A drone's battery pack slides home and plugs onto two fixed blades, which carry all the current. This part is one blade. Sizes in mm: y forward along the slide, z up from the ground.

- Pack socket: mouth at y 13.5 when home, slot 1.0 thick, 2.9 high from z 10.25, and 6.3 deep. The slot is sprung to grip the blade, and its first 1.4 is a funnel, 2.4 wide at the mouth. The pack can overrun by 0.5.
- Two plastic walls, 1.4 thick, centred on y 16.4 and 21.0, hold the blade. Each has an open-topped slot 1.1 wide with its floor at z 10.6. The walls end at z 13.6, and a cover closes the slots 0.05 above that.
- A 20 AWG wire is soldered on ahead of the second wall.
- Current: 7 A in hover, 18 A at most.
- Each battery change pushes and pulls on it along y.
- Two to a drone: 200,000 a year.

The current and the socket's slot point to flat brass 1.0 mm thick, blanked in one stroke with no bends. Gold plating keeps the contact resistance low over many battery changes.

The blade is 2.2 mm high, so 7 A makes 3.2 A/mm² and the 18 A peak 8.2. It reaches 5 mm into the socket and still has 0.8 mm free at the slot's end when the pack overruns. Rounded corners at the tip help it in.

Pushing and pulling must not reach the solder joint. A foot 3.0 mm long drops 1.6 mm below the slots, between the two walls, and bears on one or the other with 0.1 mm of play at each end. The 0.2 mm radii in the corners above the foot are wider than that play: with a straight lower edge they would ride on the edges of the slots' floors and wedge the contact against the cover after 0.03 mm. So the lower edge is cut 0.3 mm higher for 0.4 mm on either side of the foot, then slopes back at 45°. The radii now end 0.1 mm above the floors, and the foot meets the walls flat. The contact is still 2.7 mm high there, more than the blade. The tag's inside corner also has a radius of 0.2 mm, which keeps it off the second wall when the foot bears on the first. Ahead of the socket the upper edge steps up to z 13.6, so the cover holds the contact down.

Ahead of the second wall it widens into a tag with a 1.3 mm hole for the wire.

The part in CadQuery (millimetres):

```python
"""Battery contact."""

import cadquery as cq

BULKHEAD_YS, BULKHEAD_T, BULKHEAD_TOP = (16.4, 21.0), 1.4, 13.6  # two slotted walls hold the battery contacts in line
PACK_FRONT = 13.7
CONTACT_T, CONTACT_Z, CONTACT_W, CONTACT_TIP, CONTACT_HOLE = 1.0, 10.6, 2.2, PACK_FRONT - 5.2, (24.1, 11.4, 1.3)


def contact_corners():
    """The blade, a foot that lies between the two walls, and the solder tag, as (y, z, radius) of the drone."""
    y0, y1, z, back = BULKHEAD_YS[0] + BULKHEAD_T / 2 + 0.1, BULKHEAD_YS[1] - BULKHEAD_T / 2 - 0.1, CONTACT_Z, CONTACT_HOLE[0] + 2.2
    tag, neck = BULKHEAD_YS[1] + BULKHEAD_T / 2 + 0.3, BULKHEAD_YS[0] - BULKHEAD_T / 2 - 0.5
    relief = z + 0.3  # lifts the corners beside the foot clear of the slots' floors, so that it bears flat on the walls
    return [(CONTACT_TIP, z, 0.9), (y0 - 0.7, z, 0.2), (y0 - 0.4, relief, 0.2), (y0, relief, 0.2), (y0, z - 1.6, 0.5),
            (y1, z - 1.6, 0.5), (y1, relief, 0.2), (y1 + 0.4, relief, 0.2), (y1 + 0.7, z, 0.2), (tag, z, 0.2), (tag, z - 1.6, 0.5), (back, z - 1.6, 0.8),
            (back, BULKHEAD_TOP, 0.8), (neck, BULKHEAD_TOP, 0.4), (neck, z + CONTACT_W, 0.35), (CONTACT_TIP, z + CONTACT_W, 0.9)]


contact = (
    cq.Workplane("XY")
    .polyline([(x, y) for x, y, _ in contact_corners()])
    .close()
    .moveTo(*CONTACT_HOLE[:2])
    .circle(CONTACT_HOLE[2] / 2)
    .extrude(CONTACT_T)
)
for x, y, r in contact_corners():
    contact = contact.edges(cq.selectors.NearestToPointSelector((x, y, CONTACT_T / 2))).fillet(r)

result = contact
```
